- Fixed axle of a track roller on an outdoor vehicle. It goes in from outside, and only that side can be reached.
- Datum: outer face of the outer side plate, measured inward.
- Outer plate from 0 to 6 mm, with a 20.3 mm hole.
- Two ball bearings of 20 mm bore, centred at 34 and 102. Rings between and beside them fill the gap from plate to plate and must be clamped.
- Inner plate from 130 to 136, with a 19 mm hole. An M16 nut is fixed behind it, from 136 to 149, with 70 mm free beyond.
- A cover lies 15 mm outside the datum.
- Worst load: 3.6 kN on the roller, shared by the two bearings.
- Wet grit; must come out again after years.
- 1,500 a year.

One piece has to be axle and clamp bolt at once. I turn it from 27 mm hexagon bar in C45, so the head needs no milling. The head is 7 mm thick and leaves 8 mm to the cover.

The 20 mm seat is ground to g6 for the bearings, 19.980 to 19.993 mm. The js6 of a turning shaft is too tight for an axle that must slide in and come out again: such a seat can reach 20.0065 mm and a bearing's bore can be 19.990, so it may jam by up to 0.0165 mm. With g6 the worst pair is 0.003 mm tight, which a light tap overcomes. The loosest has 0.020 mm of play, which does no harm, as the inner rings stand still and are clamped. The seat ends at 128, 2 mm short of the inner plate, so the shoulder can't touch before the rings are tight. After a relief of 13 mm diameter, the M16 thread runs to 152 and fills the whole nut.

Each bearing puts 1.8 kN on the axle, 31 mm from the middle of its plate. That is 56 N m, or 71 MPa in the 20 mm seat.

The relief limits the tightening. At 85 N m the pull is about 27 kN, or 200 MPa there. The usual 210 N m would give nearly 500 MPa. Friction under the clamped rings carries the load into the inner plate, which spares the relief from bending.

The model, in OpenSCAD:

```openscad
// Roller axle. z = 0 is the brief's datum, and inward is -z.

$fn = 96;
eps = 0.01;

weld_nut_height = 13;  // M16, DIN 929
plate_t = 6;
rail_gap = 124;
bearing_bore = 20;  // 6204
thread_d = 16;
thread_lead = 2;
hexagon = 27;  // across flats
axle_head = 7;
slip = 0.02;  // draws the seat at the low limit of its g6
roller_grip = rail_gap + 2 * plate_t;
roller_axle_ls = [plate_t + rail_gap - 2, roller_grip + weld_nut_height + 3];  // to the end of the seat, and to the tip

// From under the head to the tip: bearing seat, shoulder, relief, thread.
module axle_profile(lengths) {
    seat = (bearing_bore - slip) / 2;
    shoulder = -lengths[0];
    tip = -lengths[1];
    root = thread_d / 2 - 0.75 * thread_lead;
    relief = shoulder - 2 * thread_lead;

    polygon([
        [0, eps],
        [seat, eps],
        [seat, shoulder + 0.8],
        [seat - 0.8, shoulder],
        [root, shoulder],
        [root, relief],
        [thread_d / 2, relief],
        [thread_d / 2, tip + 0.75 * thread_lead],
        [root, tip],
        [0, tip]
    ]);
}

module head_chamfer() {
    r = hexagon / 2;

    rotate_extrude()
        polygon([
            [r - 1, axle_head],
            [r + 4, axle_head - 5 * tan(30)],
            [r + 4, axle_head + eps],
            [r - 1, axle_head + eps]
        ]);
}

module head() {
    difference() {
        cylinder(h = axle_head, r = hexagon / 2 / cos(30), $fn = 6);
        head_chamfer();
    }
}

union() {
    head();
    rotate_extrude() axle_profile(roller_axle_ls);
}
```
